This end wall closes a welding robot's wire feeder and holds the socket of the torch cable. It fits between a floor and a roof 186 mm apart in a box of 1.5 mm sheet, 230 mm wide outside, whose two upper edges are bent to 10 mm inside radius and the lower two to 1.5 mm. From the middle of the floor's inner face, the socket sits at (−58, 98.5); its body needs a 32 mm hole and its insulating flange three M3 screws on a 54 mm circle. Reserve an 18 mm hole at (55, 153.5) for cooling hoses. M3 screws come through the roof at −22 and 95 and through the floor at ±92, all 12 mm behind the wall's outer face. The cable may pull 50 N sideways, 130 mm out from the wall. Spatter outside; 300 needed yearly.

The cable's pull governs: 50 N × 130 mm is 6.5 N m. Over the three-screw circle, with a lever of about 40 mm, that is some 160 N on one screw. Bare 1.5 mm sheet would give an M3 thread only three turns, so the socket screws into clinch nuts pressed into the wall.

The wall is laser-cut DC01 with a 22 mm flange bent inward at top and bottom. The flanges stiffen it against the cable and hold the nuts for the roof and floor screws, 12 mm back, clear of both the bend and the free edge.

It is 224 mm wide, so it slides between the box's sides with 1.5 mm to spare at each. Both upper corners are cut away for the bends, 10 mm wide and 7.5 mm high. The bends begin 103.5 mm from the middle, and the top flange ends 1.5 mm short of them, at 102 mm; with cuts only 7 mm wide it would run on to 105 mm and overlap them by 0.1 mm. Its edges are brushed round, then it is powder-coated.

The model, in CadQuery:

```python
"""Feeder front. The middle of the floor's inner face is at y = 0, z = 231.5; the wall's outer face is at x = -153 and looks to -X."""

import cadquery as cq

FEEDER_X, FEEDER_HALF, FEEDER_Z, FEEDER_T = -153, 115, (230, 419), 1.5
FEEDER_IN = (FEEDER_Z[0] + FEEDER_T, FEEDER_Z[1] - FEEDER_T)
ROOF_R = 10
WIRE = (-58, 330)
END_X = FEEDER_X + 12
TOP_SCREWS, FLOOR_SCREWS = [(END_X, -22), (END_X, 95)], [(END_X, -92), (END_X, 92)]
CLINCH = {3: (4.2, 6.3, 1.5)}  # self-clinching nuts: hole, across, high
SPARE_PORT, SPARE_PORT_D = (55, 385), 18  # in the front wall, for the hoses of a water-cooled torch

FLANGE = 22
WIDTH = 2 * (FEEDER_HALF - 3)
HEIGHT = FEEDER_IN[1] - FEEDER_IN[0]

# the wall with its two flanges, bent with an inside radius of one thickness
inside = (
    cq.Workplane("XY", origin=(FEEDER_X + FEEDER_T, 0, FEEDER_IN[0] + FEEDER_T))
    .box(FLANGE, WIDTH + 2, HEIGHT - 2 * FEEDER_T, centered=(False, True, False))
    .edges("|Y and <X")
    .fillet(FEEDER_T)
)
sheet = (
    cq.Workplane("XY", origin=(FEEDER_X, 0, FEEDER_IN[0]))
    .box(FLANGE, WIDTH, HEIGHT, centered=(False, True, False))
    .edges("|Y and <X")
    .fillet(2 * FEEDER_T)
    .cut(inside)
)

# openings in the wall
wall = cq.Workplane("YZ", origin=(FEEDER_X, 0, 0))
sheet = (
    sheet
    .cut(wall.pushPoints([WIRE]).circle(32 / 2).extrude(FEEDER_T))
    .cut(wall.pushPoints([SPARE_PORT]).circle(SPARE_PORT_D / 2).extrude(FEEDER_T))
    .cut(wall.center(*WIRE).polarArray(54 / 2, 90, 360, 3).circle(CLINCH[3][0] / 2).extrude(FEEDER_T))
)

# nut holes in the flanges
top = cq.Workplane("XY", origin=(0, 0, FEEDER_IN[1]))
floor = cq.Workplane("XY", origin=(0, 0, FEEDER_IN[0]))
sheet = (
    sheet
    .cut(top.pushPoints(TOP_SCREWS).circle(CLINCH[3][0] / 2).extrude(-FEEDER_T))
    .cut(floor.pushPoints(FLOOR_SCREWS).circle(CLINCH[3][0] / 2).extrude(FEEDER_T))
)

# cut from the upper corners, from one sheet's thickness short of the roof's bends
notches = (
    cq.Workplane("YZ", origin=(FEEDER_X - 1, 0, 0))
    .pushPoints([(-FEEDER_HALF, FEEDER_Z[1]), (FEEDER_HALF, FEEDER_Z[1])])
    .rect(2 * (ROOF_R + 2 * FEEDER_T), 2 * (ROOF_R - 1))
    .extrude(FLANGE + 2)
)

result = sheet.cut(notches)
```
